Behind the tilting wing panel of a drone lies a flap that swings through 125° in step with it, and one is needed for the right side of each of 40 aircraft a year. It fits between fixed faces 374 mm apart; at the inner one a servo on the flap's axis turns it with up to 0.9 N m through an arm 18 mm long, 4.6 wide and 2.5 thick with a 7 mm hub, whose screw stands 0.3 mm proud, and an eye for a 2.2 mm screw; the arm points toward the flap's nose and lies 2.5 to 5 mm from the face, and at the outer one a fixed 4 mm pin stands out 12 mm. The panel ahead never comes nearer than 40 mm to the flap's axis, and the slot between them should be narrow on the upper side in cruise.

A long hollow section with a servo seat in one end would take several glued pieces in sheet. Sintered in PA12 it is one, with a 1 mm wall.

The flap is 370 mm long, which leaves 2 mm at each end. Its trailing edge lies 45 mm behind the axis and its nose 28 mm ahead. On the upper side a thin lip goes on another 9 mm to narrow the slot. The lip's corner is 38.7 mm from the axis, just inside the panel's 40 mm.

The servo's arm sits in a fitted pocket in the inner end, so the torque passes through its sides, and a screw into a boss behind its eye holds the flap on. At the outer end a 9 mm boss takes the pin in a 4.3 mm hole. The pin enters 10 mm and the hole is 13 deep, so the nylon can grow with heat. A 6 mm hole in each end, 10 mm behind the axis, lets the powder out. The hollow is 362 mm long, and with a hole at the inner end alone air could not be blown through and powder could stay packed at the far end. The second hole goes through the 3 mm wall of the outer end, 2.5 mm clear of the pin's boss.

The model, in FreeCAD:

```python
"""Flap right, standing as in hover: its nose up along +z, and the side that is upper in cruise toward +x. y runs outboard along its axis from its inner end."""

import math
import FreeCAD as App
import Part
from FreeCAD import Vector

LEAD_IN = 0.5  # chamfer at the mouth of a bore
FLAP_L = 370
FLAP_WALL = 1
FLAP = [(-0.6, -45), (-11, 20), (-5, 28), (7.5, 28), (9, 37), (11.5, 37), (11.5, 24), (0.6, -45)]
ARM_T = 2.5
ARM_L = 18
ARM_W = 4.6
ARM_HUB = 7
X = Vector(1, 0, 0)
Y = Vector(0, 1, 0)
Z = Vector(0, 0, 1)


def rod(at, way, d, length):
    return Part.makeCylinder(d / 2, length, Vector(*at), way)


def lead_in(at, way, d, size=LEAD_IN):
    return Part.makeCone(d / 2 + size, d / 2 - size, 2 * size, Vector(*at), way)


def flap_section(radius):
    """The flap's outline at y = 0, with its nose corners on the -x side rounded."""
    points = [Vector(x, 0, z) for x, z in FLAP]
    edges = []
    last = points[0]
    for i, p in enumerate(points[1:], 1):
        if p.x < -4:
            u = (points[i - 1] - p).normalize()
            v = (points[i + 1] - p).normalize()
            half = u.getAngle(v) / 2
            reach = radius / math.tan(half)
            middle = p + (u + v).normalize() * (radius / math.sin(half) - radius)
            start, end = p + u * reach, p + v * reach
            edges.append(Part.LineSegment(last, start).toShape())
            edges.append(Part.Arc(start, middle, end).toShape())
            last = end
        else:
            edges.append(Part.LineSegment(last, p).toShape())
            last = p
    edges.append(Part.LineSegment(last, points[0]).toShape())
    return Part.Face(Part.Wire(edges))


def arm_pocket(body, place):
    """The seat of a mini servo's arm, along +x of place, in the root of a surface, with a boss for the screw through the arm's eye."""
    matrix = place.toMatrix()
    boss = rod((ARM_L, 0, 1), Z, 5.5, 11)
    hub = rod((0, 0, -1), Z, ARM_HUB + 0.1, ARM_T + 2.2)
    arm = Part.makeBox(ARM_L + ARM_W / 2 + 0.3, ARM_W + 0.2, ARM_T + 1.5, Vector(0, -ARM_W / 2 - 0.1, -1))
    screw = rod((ARM_L, 0, 0), Z, 1.7, 11)
    body = body.fuse(boss.transformed(matrix)).removeSplitter()
    for tool in (hub, arm, screw):
        body = body.cut(tool.transformed(matrix))
    return body


def make_flap_right():
    section = flap_section(6)
    flap = section.extrude(Y * FLAP_L)
    inside = section.makeOffset2D(-FLAP_WALL, 2)  # 2: sharp corners
    flap = flap.cut(inside.translated(Y * 5).extrude(Y * (FLAP_L - 8)))
    flap = flap.fuse(rod((0, FLAP_L, 0), -Y, 9, 16)).removeSplitter()
    flap = flap.cut(rod((0, FLAP_L, 0), -Y, 4.3, 13))  # deeper than the pin, so that the flap is free to grow
    flap = flap.cut(lead_in((0, FLAP_L, 0), -Y, 4.3))
    for y, way in ((0, Y), (FLAP_L, -Y)):
        flap = flap.cut(rod((0, y, -10), way, 6, 6))  # one in each end, so that air can blow the powder out
    flap = arm_pocket(flap, App.Placement(Vector(0, 0, 0), App.Rotation(Z, X, Y)))
    return flap.removeSplitter()


result = make_flap_right()
Part.show(result)
```
